- Front half of a mains power supply that stands beside a pool in rain and sun, and is carried by hand.
- Datum: middle of the joint between the halves; x across, y up, z toward the user.
- Back half: rounded outline 250 by 215, with a foam gasket in a 1 mm gap. Its four screw tubes end at z = 12, at (±94, ±60), with 3.5 mm screws from behind. An O-ring, 4 x 1.5, in the end of each tube seals against this part's boss.
- Timer board: 110 by 60, centred at (0, 9), front face at z = 32.6, with 2.9 mm screws at x = -36, -3 and 36, y = -11 and 29.
- A rubber key mat lies on the board: a 16 mm square key at (-8, 9) and a 21 mm round one at (19, 9). Lamps, 3 mm, at x = -25, y = -1.5, 9 and 19.5.
- A printed foil, 110 by 96 by 0.5, covers the panel, centred at (0, 4).
- The ground is at y = -108.
- 230 V inside. 20,000 a year.

With mains inside, the case must not feed a fire. Flame-retardant PC-ABS would do for that, but it turns brittle in the sun, and a cracked case lets rain in to the mains. So the case is a UV-stabilised polycarbonate, V-0 at 2 mm and rated f1 for outdoor use under UL 746C, injection moulded with 3 mm walls. They are thinnest under the foil: 2.5 mm, and 2.1 mm over the board's screw holes. Polycarbonate can crack round a tight screw, so the screw holes are about 0.85 of the screw's diameter, where PC-ABS takes 0.8. The back half stands in the same sun, and its designer is asked for the same material. The shell is 44 mm deep and domed, which sheds rain and lets it leave the mould without slides.

All bosses stand on the inside, so no screw pierces the front. Four meet the back's tubes at z = 12, and six hold the board at z = 32.6. That leaves 8.4 mm behind the face for the key mat, which the board presses against the wall round the keys and lamps.

The key openings have 0.4 mm of play a side, and the lamp holes are 3.4 mm. The foil lies in a recess as deep as it is thick, so its edge does not catch.

A slot through the top, 110 to 128 mm wide and 22 mm high at the joint, is the handhold. It has walls of its own, so the inside stays closed. Two ribs at x = ±50 are the feet.

The part in build123d (millimetres):

```python
"""Supply front, of UV-stabilised polycarbonate, V-0 at 2 mm and rated f1."""

import math
from functools import cache
from build123d import *

BOARD_T = 1.6
SUPPLY_AT = (-194, 926, 108)
SUPPLY_WALL = 3
SUPPLY_ROWS = [(0, 125, 107.5), (12, 124, 107), (23, 120.5, 104), (32, 112, 96), (39, 98, 83), (44, 73, 62)]
CARRY_SLOT, FOOT_X = [(55, 71, 6), (64, 93, 6)], 50
FOIL_EDGE, FOIL_T, KEY_Y = (-55, 55, -44, 52, 9), 0.5, 9
TIMER_KEY, POWER_KEY = (-8, KEY_Y), (19, KEY_Y)
LAMPS = [(-25, KEY_Y + step) for step in (-10.5, 0, 10.5)]
GASKET_GAP = 1
SUPPLY_SCREWS = [(x, y) for x in (-94, 94) for y in (-60, 60)]
TIMER_H = 31
TIMER_HOLES = [(x, KEY_Y + y) for x in (-36, -3, 36) for y in (-20, 20)]
PILOT = {2.9: 2.45, 3.5: 3}  # for polycarbonate: about 0.85 of the screw's diameter
CUT = Mode.SUBTRACT


def outline(corners):
    """A closed sketch through corners (x, y) or (x, y, radius)."""
    if sum(a[0] * b[1] - a[1] * b[0] for a, b in zip(corners, [*corners[1:], corners[0]])) < 0:
        corners = corners[::-1]
    points, runs, edges = [Vector(c[0], c[1]) for c in corners], [], []
    for k, corner in enumerate(corners):
        radius, p = corner[2] if len(corner) > 2 else 0, points[k]
        back, on = (points[k - 1] - p).normalized(), (points[(k + 1) % len(points)] - p).normalized()
        half = math.acos(back.dot(on)) / 2
        reach = radius / math.tan(half)
        runs.append((p + back * reach, p + (back + on).normalized() * (radius / math.sin(half) - radius), p + on * reach) if radius else (p,))
    for run, following in zip(runs, runs[1:] + runs[:1]):
        if len(run) == 3:
            edges.append(Edge.make_three_point_arc(*run))
        if (following[0] - run[-1]).length > 1e-6:
            edges.append(Edge.make_line(run[-1], following[0]))
    return Face(Wire(edges))


def both_sides(half):
    """The corners of a symmetric outline, from those of its right half, bottom to top."""
    return [*half, *((-x, *rest) for x, *rest in reversed(half) if x)]


def inset(corners, by):
    """Corners that run anticlockwise, moved inward."""
    points, moved = [Vector(c[0], c[1]) for c in corners], []
    for k, corner in enumerate(corners):
        a, b = (points[k] - points[k - 1]).normalized(), (points[(k + 1) % len(points)] - points[k]).normalized()
        p = points[k] + Vector(-a.Y - b.Y, a.X + b.X) * (by / (1 + a.dot(b)))
        moved.append((p.X, p.Y, *(max(r - by * math.copysign(1, a.cross(b).Z), 0.5) for r in corner[2:])))
    return moved


def oblong(x0, x1, y0, y1, radius=0):
    return outline([(x0, y0, radius), (x1, y0, radius), (x1, y1, radius), (x0, y1, radius)])


def polar(radius, degrees, about=(0, 0)):
    return (about[0] + radius * math.cos(math.radians(degrees)), about[1] + radius * math.sin(math.radians(degrees)))


def pad(sketch, z0, z1, draft=1.0, mode=Mode.ADD, on=Plane.XY):
    """Extrudes a sketch from z0 to z1 above a plane; it narrows by the draft on its way."""
    solid = extrude(sketch, abs(z1 - z0), dir=(0, 0, 1), taper=draft, mode=Mode.PRIVATE)
    return add(on * Pos(0, 0, z0) * (solid if z1 > z0 else solid.mirror(Plane.XY)), mode=mode)


def pegs(places, z0, z1, d, draft=1.0, mode=Mode.ADD, on=Plane.XY):
    """Round bosses or holes, d across at z0, that narrow by the draft toward z1."""
    high, way = abs(z1 - z0), (0, 0, math.copysign(1, z1 - z0))
    planes = [Plane((x, y, z0), x_dir=(1, 0, 0), z_dir=way) for x, y in places]
    tip = d / 2 - high * math.tan(math.radians(draft))
    return add([on * (Solid.make_cone(d / 2, tip, high, p) if draft else Solid.make_cylinder(d / 2, high, p)) for p in planes], mode=mode)


def holes(places, z0, z1, d, draft=0.0, on=Plane.XY):
    return pegs(places, z0, z1, d, draft, CUT, on)


def lean_of(length, draft=0.5):
    return length * math.tan(math.radians(draft))


def pilots(places, z0, z1, screw, on=Plane.XY):
    """Cored holes for thread-forming screws; they have the pilot's size half way down."""
    return holes(places, z0, z1, PILOT[screw] + lean_of(abs(z1 - z0), 0.6), 0.6, on)


def case_outline(a, b, z=0):
    points = [(a * c / n, b * s / n, z) for c, s in (polar(1, 9 * i) for i in range(40)) for n in [(abs(c) ** 4.6 + abs(s) ** 4.6) ** (1 / 4.6)]]
    return Face(Wire([Edge.make_spline(points, periodic=True, parameters=list(range(41)))]))


@cache
def pillow(by):
    """One half of the case, solid; by is the depth under its outside."""
    rows, sections = SUPPLY_ROWS, []
    for k, (z, a, b) in enumerate(rows):
        before, after = rows[max(k - 1, 0)], rows[min(k + 1, len(rows) - 1)]
        slope = math.atan2(before[1] - after[1], after[0] - before[0]) if k else 0
        a, b, z = a - by * math.cos(slope), b - by * math.cos(slope), z - by * (1 if after is rows[k] else math.sin(slope) if k else 0.3)
        sections.append(case_outline(a, b, z))
    with BuildPart() as body:
        loft(sections)
    return body.part


def carry_slot(by):
    with BuildPart() as slot:
        pad(outline(inset(both_sides(CARRY_SLOT), -by - 4.5)), 45, -2, 5.5)
    return slot.part


def supply_shell(bosses, foot):
    """What both halves have: the wall, the carrying slot and the feet."""
    with BuildPart() as room:
        add(pillow(SUPPLY_WALL))
        add(carry_slot(SUPPLY_WALL), mode=CUT)
        fillet(room.edges(Select.NEW).filter_by(lambda edge: min((edge @ 0).Z, (edge @ 1).Z) > 10), SUPPLY_WALL / 2)
        add(bosses, mode=CUT)
    with BuildPart() as shell:
        add(pillow(0))
        for x in (-FOOT_X, FOOT_X):
            pad(oblong(x - 1.6, x + 1.6, -SUPPLY_AT[2], -85), 0, foot, 0.5)
        add(room.part, mode=CUT)
        add(carry_slot(0), mode=CUT)
        pad(oblong(-140, 140, -120, 120), -10, GASKET_GAP / 2, 0, CUT)
    return shell.part


SCREW_JOINT = 12  # the back's tubes reach so far into the front
TIMER_KEY_W, POWER_KEY_D, KEY_PLAY, LAMP_HOLE = 16, 21, 0.4, 3.4
TIMER_KEY_HOLE = (*(middle + s * (TIMER_KEY_W / 2 + KEY_PLAY) for middle in TIMER_KEY for s in (-1, 1)), 3)


def key_holes(z0, z1):
    with BuildPart() as tools:
        pad(oblong(*TIMER_KEY_HOLE), z0, z1, 0)
        pegs([POWER_KEY], z0, z1, POWER_KEY_D + 2 * KEY_PLAY, 0)
        pegs(LAMPS, z0, z1, LAMP_HOLE, 0)
    return tools.part


face = SUPPLY_ROWS[-1][0]
with BuildPart() as bosses:
    pegs(SUPPLY_SCREWS, face, SCREW_JOINT, 9.6)
    pegs(TIMER_HOLES, face, TIMER_H + BOARD_T, 6.8)
with BuildPart() as front:
    add(supply_shell(bosses.part, 26))
    pad(offset(oblong(*FOIL_EDGE), 0.3, mode=Mode.PRIVATE), face, face - FOIL_T, 0, CUT)
    add(key_holes(face - SUPPLY_WALL, face), mode=CUT)
    pilots(SUPPLY_SCREWS, SCREW_JOINT, 34.5, 3.5)
    pilots(TIMER_HOLES, TIMER_H + BOARD_T, face - 2.6, 2.9)

result = front.part
```
